- This part is the seat of a spring-loaded ball valve in the floor of a dosing pump's cylinder. Liquid flows down through it.
- Depths are measured from the cylinder's floor.
- Port: M8 × 1, 7 mm deep to a flat floor; the last 1.6 mm is plain, 7 mm across. A 5 mm chamber goes on below.
- Ball: 4 mm glass, pushed up by a spring that gives 0.15 N when the ball's centre is 5.0 mm deep.
- Opening pressure: 0.1 to 0.4 bar. Flow: 0.7 mL/s. A stalled pump reaches 4.2 bar.
- The piston stops 0.3 mm above the floor, so nothing may stand proud.
- Users take the part out for cleaning with an ordinary tool.
- Acids and alkalis to 1 mol/L, 10 to 30 °C.
- 2,000 a year.

The opening pressure sets the bore. A 3 mm hole has 7.07 mm², so 0.15 N opens it at 0.21 bar. A 2 mm hole would need 0.48 bar, which is too much.

PTFE bears the liquids and is soft enough to seal on glass. It is turned from rod in one chucking, so the seat runs true to the thread.

A 5 mm bore from the nose ends in a drill cone that meets the 3 mm hole 3.3 mm up. The ball's centre then lies 1.3 mm below that edge, 5.0 mm deep in the port, where the spring gives its rated force.

The nose is 6.6 mm across, to pass the plain end of the port, and its ring face seals on the flat floor. The body is 6.8 mm long, so it stays 0.2 mm below the cylinder's floor.

A milled slot, 1.6 wide and 1.5 deep, takes a screwdriver.

CAD program (CadQuery, mm):

```python
"""Outlet seat."""

from math import radians, tan
import cadquery as cq

INTAKE = 3
CHAMBER = 5
SEAT_CONE = (CHAMBER - INTAKE) / 2 / tan(radians(59))
SEAT_D = 8
SEAT_H = 6.8
SEAT_EDGE = 3.3
SEAT_SLOT = (1.587, 1.5)
SEAT = [(3.3, 0), (3.3, 2.6), (SEAT_D / 2, 3.3), (SEAT_D / 2, SEAT_H)]
BORE = [(INTAKE / 2, SEAT_H), (INTAKE / 2, SEAT_EDGE), (CHAMBER / 2, SEAT_EDGE - SEAT_CONE), (CHAMBER / 2, 0)]

slot = cq.Workplane("XY", origin=(0, 0, SEAT_H - SEAT_SLOT[1])).box(
    2 * SEAT_D, *SEAT_SLOT, centered=(True, True, False)
)

seat = (  # z from its nose
    cq.Workplane("XZ")
    .polyline(SEAT + BORE)
    .close()
    .revolve(360, (0, 0, 0), (0, 1, 0))
    .cut(slot)
)

result = seat
```
